At the tail of a quadcopter a radio antenna, 109 mm long and 3.5 g, lies across the floor plate, and this piece holds it. Taking the point of the plate under the antenna's middle as datum, with y toward the nose, the antenna runs along x at a height of 3.5 mm. Its barrel is 4 mm across out to x = ±13, and its lead leaves at the middle toward +y. Two metal posts stand at (±8, -12), 6 mm across for their lowest 4 mm. The plate has slots for cable ties, 3.6 × 1.8 mm, at (±7, ±4.2). Vibration is constant, and the antenna's long ends get knocked in crashes. 3,000 a year are needed.

TPU gives way when the antenna is knocked and grips without screws, and a small mould pays at 3,000 a year.

Two sleeves, 4 mm high, push over the posts. Their bores are 5.7 mm on 6 mm posts, with a countersink on top. Two cradles, one on each side from x = 5 to 12.5, hold the barrel in a 3.7 mm bore. It snaps in through a 3.2 mm mouth with a flared lead-in. That undercut is only 0.25 mm a side, so the soft lips strip off the mould without slides. The gap between the cradles leaves the lead free.

A knock could still pull the antenna out of such soft lips, so a tie goes over each cradle and through the plate; the base is notched for the ties on the side toward the posts. The base is 1.5 mm thick, and the outer walls of cradles and sleeves have 1° of draft.

The part in CadQuery (millimetres):

```python
"""Dipole mount. Origin under the dipole; two sleeves grip the tail standoffs"""

import cadquery as cq

TAIL_POST = (8, -86)
STANDOFF_D = 6
DIPOLE_Y = -74
DIPOLE_BARREL = 4
DIPOLE_HEIGHT = 3.5
MOUNT_T, MOUNT_SLEEVE_D, MOUNT_SLEEVE_H, MOUNT_GRIP = 1.5, 8.6, 4, 0.3
CRADLE_IN, CRADLE_OUT, CRADLE_W, CRADLE_MOUTH, CRADLE_H = 5, 12.5, 6.6, 3.2, 5.5
DIPOLE_TIE_X, TIE_SLOT = 7, (3.6, 1.8)  # a tie over each cradle and through the lower plate


def pairs(*places):
    return [(side * x, y) for x, y in places for side in (1, -1)]


posts = pairs((TAIL_POST[0], TAIL_POST[1] - DIPOLE_Y))

plate = (
    cq.Workplane("XY")
    .moveTo(0, (posts[0][1] + CRADLE_W / 2) / 2)
    .rect(2 * TAIL_POST[0] + 3, CRADLE_W / 2 - posts[0][1] - 1)
    .extrude(MOUNT_T)
    .edges("|Z")
    .fillet(1)
)
feed = (
    cq.Workplane("XY")
    .moveTo(0, CRADLE_W / 2 - 1)
    .rect(2 * CRADLE_IN - 3, 2)
    .extrude(MOUNT_T)
)  # under the dipole's feed
ties = (
    cq.Workplane("XY")
    .pushPoints(pairs((DIPOLE_TIE_X, -CRADLE_W / 2 - TIE_SLOT[1] / 2)))
    .rect(*TIE_SLOT)
    .extrude(MOUNT_T)
)  # the ties pass here

sleeves = (
    cq.Workplane("XY")
    .pushPoints(posts)
    .circle(MOUNT_SLEEVE_D / 2)
    .extrude(MOUNT_SLEEVE_H, taper=1)
)
cradles = (
    cq.Workplane("XY")
    .pushPoints(pairs(((CRADLE_IN + CRADLE_OUT) / 2, 0)))
    .rect(CRADLE_OUT - CRADLE_IN, CRADLE_W)
    .extrude(CRADLE_H, taper=1)
)

barrel = (
    cq.Workplane("YZ")
    .moveTo(0, DIPOLE_HEIGHT)
    .circle((DIPOLE_BARREL - MOUNT_GRIP) / 2)
    .extrude(CRADLE_OUT + 1, both=True)
)
mouth = (
    cq.Workplane("YZ")
    .moveTo(0, DIPOLE_HEIGHT + CRADLE_H / 2)
    .rect(CRADLE_MOUTH, CRADLE_H)
    .extrude(CRADLE_OUT + 1, both=True)
)
lead_in = (
    cq.Workplane("YZ")
    .polyline([
        (-CRADLE_MOUTH / 2, CRADLE_H - 0.5),
        (CRADLE_MOUTH / 2, CRADLE_H - 0.5),
        (CRADLE_MOUTH / 2 + 0.6, CRADLE_H + 0.5),
        (-CRADLE_MOUTH / 2 - 0.6, CRADLE_H + 0.5),
    ])
    .close()
    .extrude(CRADLE_OUT + 1, both=True)
)

mount = (
    plate.union(feed)
    .cut(ties)
    .union(sleeves)
    .union(cradles)
    .cut(barrel)
    .cut(mouth)
    .cut(lead_in)
)

result = (
    mount.copyWorkplane(cq.Workplane("XY", origin=(0, 0, MOUNT_SLEEVE_H)))
    .pushPoints(posts)
    .cskHole(STANDOFF_D - MOUNT_GRIP, STANDOFF_D + 0.4, 82)
)
```
